Each side of a small robot's head carries a round cover styled like a wheel, and the left one also holds the loudspeaker and lets its sound out; both are to be the same piece, 200,000 a year. The datum is the point where the disc's level axis meets the head's wall, which leans outward by 3.5° toward the top. There the wall offers a 44.4 mm flat seat, a 31.2 mm hole and, in front and behind, notches 5.4 mm wide that reach 16.3 mm from the axis, with ledges to catch on 1.8 mm inside the seat. The speaker is 28 mm across and 5 mm deep, and nothing may stand out more than 16 mm. It is handled every day, and is fitted from outside without tools.

The speaker decides the depth. Its rim rests on a ledge 5.6 mm outside the seat, so all 5 mm of it fit within the disc and none reaches into the head. Glue on its rim holds it there, as the seat is open toward the head. The dome over it ends at 13.6 mm, inside the 16 allowed. Thirty-five holes of 1.2 mm give the sound about 40 mm² of opening.

White ABS with a 1.6 mm wall suits a visible, handled moulding. Its back is cut at 3.5°, so it sits flush on the leaning wall while its axis stays level. A 31 mm spigot centres it in the hole and surrounds the speaker.

Two hooks, 5 mm wide, snap behind the ledges with 0.25 mm of play. The spigot is cut away for 8 mm at each, so they can bend. The wall sits in a groove behind each barb, which takes two small slides in the mould. Eight spokes and 22 edge grooves make it look like a wheel.

The part in build123d (millimetres):

```python
"""Side disc. The origin is the datum; z points outward along the disc's axis, and y points up."""

import math
from build123d import *

DRAFT = 0.6
X = Vector(1, 0, 0)
Z = Vector(0, 0, 1)
SIDES = (1, -1)
LEAN = 3.5  # of the head's wall
DISC_X = 43.8
DISC_R, DISC_SHOULDER, DISC_H, DISC_RIM_R, DISC_WALL = 21.7, (20.3, 8.4), 11.2, 15.2, 1.6
GRILLE_R, GRILLE_Z, GRILLE_TOP = 13.4, 7.7, 13.6
GRILLE_RINGS, GRILLE_HOLE = [(0, 1), (3, 6), (5.9, 12), (8.7, 16)], 1.2
DISC_GROOVES, DISC_GROOVE_D, DISC_GROOVE_DEPTH, SPOKES = 22, 2.4, 1, 8
SPEAKER_D = 28
SPEAKER_Z = 5.6
SPIGOT_R = 15.5
SPIGOT_L = 2.6
HOOK_W, HOOK_R, HOOK_T, BARB, LEDGE_X = 5, 16.2, 1.2, 0.6, 42
HOOK_GRIP = DISC_X - LEDGE_X + 0.25


def tan(angle):
    return math.tan(math.radians(angle))


def cone(at, way, d, length, draft=DRAFT):
    """A round boss or hole, d across at its start, that narrows along its way (or widens, with a negative draft)."""
    plane = Plane(Vector(at), z_dir=way)
    return Solid.make_cone(d / 2, d / 2 - length * tan(draft), length, plane) if draft else Solid.make_cylinder(d / 2, length, plane)


def pad(at, way, across, w, h, length, draft=DRAFT, r=0):
    """A drafted block or pocket, w (along across) by h at its start."""
    with BuildPart() as block:
        for level in (0, length):
            less = level * tan(draft)
            with BuildSketch(Plane(Vector(at) + way * level, x_dir=across, z_dir=way)):
                if r:
                    RectangleRounded(w - 2 * less, h - 2 * less, r - less)
                else:
                    Rectangle(w - 2 * less, h - 2 * less)
        loft(ruled=True)
    return block.part


def turned(points, *arcs):
    """A body of revolution about z through (r, z) points; arcs names the points that are the middle of an arc."""
    with BuildPart() as body:
        with BuildSketch(Plane.XZ):
            with BuildLine():
                for i, (a, b) in enumerate(zip(points, points[1:] + points[:1])):
                    if i + 1 in arcs:
                        ThreePointArc(a, b, points[(i + 2) % len(points)])
                    elif i not in arcs:
                        Line(a, b)
            make_face()
        revolve(axis=Axis.Z)
    return body.part


def cupola(r, z, top):
    """Three points of a ball's cap, from its rim to the axis."""
    radius = (r**2 + (top - z) ** 2) / (2 * (top - z))
    return [(r, z), (r / 2, top - radius + math.sqrt(radius**2 - r**2 / 4)), (0, top)]


def disc_body(inset=0):
    """A side disc as a solid, along z: a tyre-like rim round a dome."""
    (r, z), mid = DISC_SHOULDER, (DISC_SHOULDER[0] + DISC_RIM_R) / 2
    rim = [(0, -2), (DISC_R + 0.2 - inset * 1.6, -2), (DISC_R - 0.4 - inset * 1.2, 4), (r - inset, z - inset / 4), (mid, DISC_H - inset), (DISC_RIM_R + inset * 0.8, DISC_H - 1 - inset * 0.75)]
    return turned(rim + cupola(GRILLE_R + inset * 0.2, GRILLE_Z - inset * 1.3, GRILLE_TOP - inset), 2, 4, 7)


with BuildPart() as spoke:
    for z, inner, outer in ((GRILLE_Z - 0.3, 2.1, 1.2), (DISC_H - 1.1, 0.9, 0.45)):
        with BuildSketch(Plane.XY.offset(z)):
            Polygon((10, -inner), (DISC_RIM_R + 0.3, -outer), (DISC_RIM_R + 0.3, outer), (10, inner), align=None)
    loft(ruled=True)
with BuildPart() as hook:  # the shank is as deep as the barb, and the wall sits in a groove between them
    with BuildSketch(Plane.XZ):
        r, out, tip = HOOK_R - HOOK_T, HOOK_R + BARB, -HOOK_GRIP - 2
        Polygon((r - 0.3, DISC_H - 2.3), (r, tip), (HOOK_R - 0.3, tip), (out - 0.05, -HOOK_GRIP - 0.4), (out - 0.05, -HOOK_GRIP), (HOOK_R, -HOOK_GRIP), (HOOK_R, 0.25), (out, 0.25), (out + 0.1, DISC_H - 1.2), (r + 1, DISC_H - 1.2), align=None)
    extrude(amount=HOOK_W, both=True)
    add(pad((HOOK_R, 0, tip), Z, X, 8, HOOK_W - 0.1, 16, -DRAFT), mode=Mode.INTERSECT)
with BuildPart() as spigot:  # seat for a 28 mm speaker
    r = SPEAKER_D / 2 + 0.1
    add(turned([(r + 0.1, -SPIGOT_L), (SPIGOT_R - 0.3, -SPIGOT_L), (SPIGOT_R - 0.05, 0.5 - SPIGOT_L), (SPIGOT_R + 0.1, DISC_H - 2), (GRILLE_R - 1, GRILLE_Z - 0.5), (GRILLE_R - 1, SPEAKER_Z), (r, SPEAKER_Z)]))
    add(pad((0, 0, SPEAKER_Z), -Z, X, 40, HOOK_W + 3, 10, -DRAFT), mode=Mode.SUBTRACT)
with BuildPart() as disc:
    add(disc_body())
    with PolarLocations(0, SPOKES):
        add(spoke.part)
    add(disc_body(DISC_WALL), mode=Mode.SUBTRACT)
    split(bisect_by=Plane((0, 0, 0), z_dir=(0, -tan(LEAN), 1)))
    add([pad((s * DISC_R, 0, 0.25), -Z, X, 8, HOOK_W + 1, 2, 0) for s in SIDES], mode=Mode.SUBTRACT)
    with PolarLocations(0, DISC_GROOVES):
        add(cone((DISC_R - DISC_GROOVE_DEPTH + DISC_GROOVE_D / 2, 0, -3), Vector(-tan(1.5), 0, 1), DISC_GROOVE_D, 13, -1), mode=Mode.SUBTRACT)
    add(spigot.part)
    with PolarLocations(0, 2):
        add(hook.part)
    with BuildSketch(Plane.XY.offset(GRILLE_Z)):
        for radius, count in GRILLE_RINGS:
            with PolarLocations(radius, count, 180 / count):
                Circle(GRILLE_HOLE / 2)
    extrude(amount=GRILLE_TOP, mode=Mode.SUBTRACT)

result = disc.part
```
